Each end of a gripper's two cylinders is closed by a cover that guides and seals the 9.96 mm piston rod, so 8,000 are needed a year. Counting inward from the steel plate that backs it, the cylinder is 21 mm wide to 2.75 mm and then 20 mm with a 0.5 mm lead-in, an air relief begins at 9.6 mm, and the piston lands at 14.5 mm on a cushion ring 2.5 mm thick and 14.9 mm across, with a 15.7 x 0.6 mm bead at its back. The cover houses a plain bush 10 x 12 x 8, a rod seal 10 x 14 x 3 and an O-ring 17 x 1.5, and it must go 0.25 mm further in while the retaining ring is fitted. It takes 165 N along the rod and 145 N across the bush, at up to 7 bar.

The bush decides where the rod runs, so the cover should centre in the cylinder bore itself and not in the wider mouth. Its body is 19.95 mm in the 20 mm bore. Pilot, O-ring groove and bush seat are turned in one clamping so that they run true; the seal pocket follows in a second. 6061 with a thin anodised film is ample for 165 N.

The O-ring groove is centred 7.5 mm in from the plate, between the mouth and the air relief. Its 17.6 mm root squeezes the 1.5 mm cord to 1.2 mm, or 20%.

A 20.8 mm flange ends in a 45° cone. It stops on the bore's lead-in, but only after the extra 0.25 mm that the ring needs; air then holds the cover out against the plate.

At the nose a 15 mm recess, 1.5 mm deep, has a 15.8 mm undercut at its floor. The cushion's bead snaps into it, and 1 mm of cushion stands proud.

CAD program (build123d, mm):

```python
"""Rod cover. Its nose, toward the piston, lies at z = 0."""

from build123d import *

EDGE = 0.3                      # broken edges and small lead-ins
BUSH_D = 12
BUSH_L = 8
BORE = 20
MOUTH = 21
COVER_D = BORE - 0.05
FLANGE_D, FLANGE_L = 20.8, 3
BUMPER_D = 15
BEAD_GROOVE_D = 15.8
BEAD_GROOVE = 0.8
NOSE_D, NOSE_L, NOSE_RECESS = 17.5, 2.5, 1.5
COVER_L, COVER_BORE = 13.5, 10.5
ROD_SEAL_D, ROD_SEAL_L = 14, 3
COVER_ROOT = 17.6
COVER_GROOVE = 2.1
COVER_GROOVE_AT = 6
FLANGE_CONE = [(d, COVER_L - FLANGE_L + (d - BORE) / 2) for d in (COVER_D, FLANGE_D)]
DOWN = (Align.CENTER, Align.CENTER, Align.MAX)


def ring_of(outline):
    """Revolves a closed (radius, z) outline about Z."""
    with BuildPart() as ring:
        with BuildSketch(Plane.XZ):
            Polygon(*outline, align=None)
        revolve(axis=Axis.Z)
    return ring.part


def bored(*steps):
    """The room of a stepped bore below z = 0: each step is (diameter, depth, lead-in)."""
    outline, top = [(0, 0)], 0
    for d, depth, lead in steps:
        outline += [(d / 2 + lead, -top), (d / 2, -top - lead)] if lead else [(d / 2, -top)]
        outline.append((d / 2, -depth))
        top = depth
    return ring_of([*dict.fromkeys(outline), (0, -top)])


def rims(part, d, z):
    """The round edges of that diameter at that height."""
    return [e for e in part.edges().filter_by(GeomType.CIRCLE) if abs(2 * e.radius - d) < 1e-3 and abs(e.arc_center.Z - z) < 1e-3]


with BuildPart() as cover:
    with BuildSketch(Plane.XZ):
        Polygon((0, 0), (NOSE_D / 2, 0), (NOSE_D / 2, NOSE_L), (COVER_D / 2, NOSE_L), *((d / 2, z) for d, z in FLANGE_CONE),
                (FLANGE_D / 2, COVER_L), (0, COVER_L), align=None)
    revolve(axis=Axis.Z)
    chamfer(rims(cover, FLANGE_D, COVER_L) + rims(cover, COVER_D, NOSE_L), EDGE)
    with BuildSketch(Plane.XZ), Locations((COVER_ROOT / 2, COVER_GROOVE_AT)):
        Rectangle(MOUTH, COVER_GROOVE, align=(Align.MIN, Align.CENTER))
    revolve(axis=Axis.Z, mode=Mode.SUBTRACT)
    with Locations((0, 0, COVER_L)):
        add(bored((ROD_SEAL_D, ROD_SEAL_L, EDGE), (COVER_BORE, COVER_L, 0)), mode=Mode.SUBTRACT)
    add(bored((BUMPER_D, NOSE_RECESS, EDGE), (BUSH_D, NOSE_RECESS + BUSH_L, EDGE)), rotation=(180, 0, 0), mode=Mode.SUBTRACT)
    with Locations((0, 0, NOSE_RECESS)):
        Cylinder(BEAD_GROOVE_D / 2, BEAD_GROOVE, align=DOWN, mode=Mode.SUBTRACT)

result = cover.part
```
